Between the windings and the iron of a 48 V motor's stator goes an insulating part, one pushed in from each end of the 62 mm stack. Heights are from the stack's end, other sizes from the axis.

- Eight poles at 45 degrees, 10 mm wide from 28 to 36 mm out. Their shoes widen inward to tips at radius 26.1, 18.65 degrees each side. The slots end on an octagon 36 mm from the axis, with corners of R1.6.
- Each pole gets 17 turns of 1.0 mm wire, which must not slip inward.
- One end carries a ring board, 52 to 71.8 mm in diameter and 1.6 thick, with its underside at 8 mm. Its tab is 22 mm wide and reaches 38.2 mm out, with lead ends below it.
- Free room: from 25.2 mm out to an octagon 38.6 mm from the axis, 12 mm high.
- Winding up to 130 °C.
- 20,000 a year.

One moulding lines half of every slot, caps the poles and carries the board, so no loose slot papers are needed. The same part serves both ends.

The liners are 30.7 mm long, so two leave 0.6 mm between them at mid-stack. They start 0.1 mm clear of the iron, have 0.8 mm walls and lean 0.6 degrees inside and out. The wall stays even, and the part leaves both mould halves. Such long thin walls need a free-flowing plastic; I use PA6, and its ageing at 130 °C is still to be tested.

Caps of 1.2 mm cover the pole ends. On each stands a lip 11 mm wide, from 27.7 to 29.1 mm out, which keeps the coil on its pole. The lips end at 8 mm, so the board rests on them. An octagonal collar 10 mm high centres the board within 0.3 mm, except toward the tab. A notch of 22.4 mm takes the tab, and starts 2 mm below the board for the lead ends. It cuts away the flat that would stop the board there, so the two flats beside it do, after 0.38 mm. With the liners' 0.1 mm of play in the slots, the tab can then reach 38.67 mm out, 0.07 past the free room. So the board must be pushed back from the tab, against the collar, before it is soldered; the tab then stays within 38.1 mm.

The model, in FreeCAD:

```python
"""Slot insulator. Lines half of each slot, caps the poles, and carries the ring board in its collar."""

import math
import FreeCAD as App
import Part
from FreeCAD import Vector

SHEET = 0.5
STATOR_SHEETS = 124  # a sheet more or less brings each stack within 0.25 of its height
STACK = STATOR_SHEETS * SHEET
POLES = 8
POLE_W = 10
NECK = 28  # a pole's neck runs from here to the yoke
YOKE = 36
SHOE_TIP_R = 26.1
POLE_TEETH = 6
STATOR_PITCH = 7
STATOR_TOOTH = 2.3  # degrees
SHOE_ANGLE = ((POLE_TEETH - 1) * STATOR_PITCH + STATOR_TOOTH) / 2
SLOT_R = 1.6
LINER_PLAY = 0.1
LINER_T = 0.8
LINER_FROM = 25.5
LINER_L = STACK / 2 - 0.3
PLASTIC_DRAFT = 0.6
CAP_T = 1.2
COLLAR_T = 1.2
COLLAR_H = 10
LIP = (27.7, 29.1, 11)  # keeps the coil on its pole: from, to, width
RING_SEAT = 8  # ring board above the stack
RING_TAB = (22, 38.2)


def polar(radius, angle):
    return radius * math.cos(math.radians(angle)), radius * math.sin(math.radians(angle))


def turned(points, angle):
    """Corners (x, y) or (x, y, radius), turned about the axis."""
    c, s = polar(1, angle)
    return [(x * c - y * s, x * s + y * c, *rest) for x, y, *rest in points]


def around(points, count):
    return [p for k in range(count) for p in turned(points, 360 * k / count)]


def outline(points, z=0):
    """A closed wire at height z through corners (x, y) or (x, y, radius)."""
    corners = []
    for i, (x, y, *radius) in enumerate(points):
        corner = Vector(x, y, z)
        if not radius:
            corners.append((corner,))
            continue
        before, after = points[i - 1], points[(i + 1) % len(points)]
        back = (Vector(before[0], before[1], z) - corner).normalize()
        ahead = (Vector(after[0], after[1], z) - corner).normalize()
        half = back.getAngle(ahead) / 2
        reach = radius[0] / math.tan(half)
        middle = (back + ahead).normalize() * (radius[0] / math.sin(half) - radius[0])
        corners.append((corner + back * reach, corner + middle, corner + ahead * reach))
    edges = []
    for i, corner in enumerate(corners):
        if len(corner) == 3:
            edges.append(Part.Arc(*corner).toShape())
        edges.append(Part.LineSegment(corner[-1], corners[(i + 1) % len(corners)][0]).toShape())
    return Part.Wire(edges)


def box_corners(x0, x1, y0, y1):
    return [(x0, y0), (x1, y0), (x1, y1), (x0, y1)]


def drafted(section, start, end, angle):
    """A prism along z from start to end, narrowing by the draft angle.

    section(inset) gives the corners drawn in by inset.
    """
    lean = abs(end - start) * math.tan(math.radians(angle))
    return Part.makeLoft([outline(section(0), start), outline(section(lean), end)], True, True)


def octagon(half, *radius):
    return around([(half, half * math.tan(math.pi / POLES), *radius)], POLES)


def both_sides(half):
    """A slot's outline from its half beside the pole on +x."""
    return half + turned([(x, -y, *rest) for x, y, *rest in reversed(half)], 360 / POLES)


def liner_corners(inset, inner):
    """A slot drawn in by inset, and cut off at the distance inner along each pole."""
    u, v = polar(SHOE_TIP_R, SHOE_ANGLE)
    slope = (v - POLE_W / 2) / (NECK - u)
    lift, side, radius = inset * math.hypot(1, slope), POLE_W / 2 + inset, SLOT_R - inset
    half = [
        (inner, POLE_W / 2 + (NECK - inner) * slope + lift),
        (NECK + (lift - inset) / slope, side, radius),
        (YOKE - inset, side, radius),
    ]
    whole = both_sides(half)
    return octagon(inner)[:1] + whole[:3] + octagon(YOKE - inset, radius)[:1] + whole[3:]


def liner(inset, inner):
    """A tapered prism that hangs in a slot from the stack's end."""
    return drafted(lambda lean: liner_corners(inset + lean, inner + lean), 0, -LINER_L, PLASTIC_DRAFT)


def at_poles(shapes):
    return [s.rotated(Vector(0, 0, 0), Vector(0, 0, 1), 360 * k / POLES) for k in range(POLES) for s in shapes]


outside, open_at = YOKE + COLLAR_T + 0.2, LINER_FROM - 0.4
sleeve, room = liner(LINER_PLAY, LINER_FROM), liner(LINER_PLAY + LINER_T, open_at)
opening = Part.Face(outline(liner_corners(LINER_PLAY + LINER_T, open_at))).extrude(Vector(0, 0, CAP_T))
lip = drafted(
    lambda inset: box_corners(LIP[0] + inset, LIP[1] - inset, -LIP[2] / 2 + inset, LIP[2] / 2 - inset),
    CAP_T, RING_SEAT, 1)

insulator = drafted(lambda inset: octagon(outside - inset, 2 - inset), 0, COLLAR_H, 1)
insulator = insulator.cut(drafted(lambda inset: octagon(YOKE + 0.2 - inset, 1 - inset), COLLAR_H, CAP_T, 1))
insulator = insulator.cut(Part.Face(outline(octagon(LINER_FROM))).extrude(Vector(0, 0, CAP_T)))
# notch for the board's tab and its lead ends
notch_w = RING_TAB[0] + 0.4
insulator = insulator.cut(Part.makeBox(notch_w, 6, COLLAR_H, Vector(-notch_w / 2, YOKE - 3, RING_SEAT - 2)))
insulator = insulator.multiFuse(at_poles([sleeve, lip])).removeSplitter()
for space in at_poles([room, opening]):
    insulator = insulator.cut(space)

result = insulator.removeSplitter()
Part.show(result)
```
